When a tow tractor couples to a cart, this pin drops through the drawbar's 40 mm eye. It slides upright in three bushes, 25 mm bore and 20 mm long, which start at heights of 225, 305 and 335 mm above the road. The eye enters between 245 and 305 mm, and this gap must be free when the pin is up. The train pulls with up to 4000 N across the pin at 275 mm.

An actuator above lifts it by 80 mm with 750 N. Its 16 mm rod ends at 332 mm with the pin down, and a 6 × 24 mm spring pin crosses it at 342 mm, inside the top bush. The eye may stand slightly off centre. Grit and rain get in. One is needed per tractor, 100 a year.

The pin has to leave the gap completely on an 80 mm lift. Its tip therefore stands at 226 mm when down and 306 mm when up, 1 mm above the gap. It is 132 mm long and ends 3 mm above the top bush.

Taken between the centres of the two jaw bushes, 80 mm apart, the pull bends it at 4000 × 80 / 4 / 1523 = 53 MPa. Wear by gritty eyes matters more, so it is turned from 42CrMo4, induction hardened over the lower 94 mm and ground to 24.94 mm.

The tip tapers to 15 mm over 10 mm to find an eye that is off centre. That leaves 9 mm of full diameter in the lowest bush, at about 9 MPa.

The actuator's rod enters a 16.5 mm socket, 28 mm deep. The 24 mm cross pin is shorter than the diameter, so it passes through the top bush without scraping.

CAD program (CadQuery, mm):

```python
"""Hitch pin, upright. z = 0 is its tip, which stands 226 mm above the road when the pin is down."""

import math
import cadquery as cq

KINGPIN_D = 25
PIN_PLAY = 0.03
HITCH_PIN_Z = 226
HITCH_PIN_L = 132
HITCH_EYE_Z = 342
HITCH_SOCKET = (16.5, 28)
HITCH_TIP = (15, 10)
CROSS_PIN = (6, 24)
CONE = math.tan(math.radians(30))  # slope of a 60 degree cone
CENTRE_HOLE = 3  # depth, 60 degrees

d, (bore, deep) = KINGPIN_D - 2 * PIN_PLAY, HITCH_SOCKET

cross_hole = (
    cq.Workplane("XZ", origin=(0, 0, HITCH_EYE_Z - HITCH_PIN_Z))
    .circle(CROSS_PIN[0] / 2)
    .extrude(d, both=True)
)

pin = (
    cq.Workplane("XZ")
    .moveTo(0, CENTRE_HOLE)
    .lineTo(CENTRE_HOLE * CONE, 0)
    .lineTo(HITCH_TIP[0] / 2, 0)
    .lineTo(d / 2, HITCH_TIP[1])
    .lineTo(d / 2, HITCH_PIN_L)
    .lineTo(bore / 2, HITCH_PIN_L)
    .lineTo(bore / 2, HITCH_PIN_L - deep)
    .lineTo(0, HITCH_PIN_L - deep)
    .close()
    .revolve(360, (0, 0), (0, 1))
    .cut(cross_hole)
)

result = pin
```
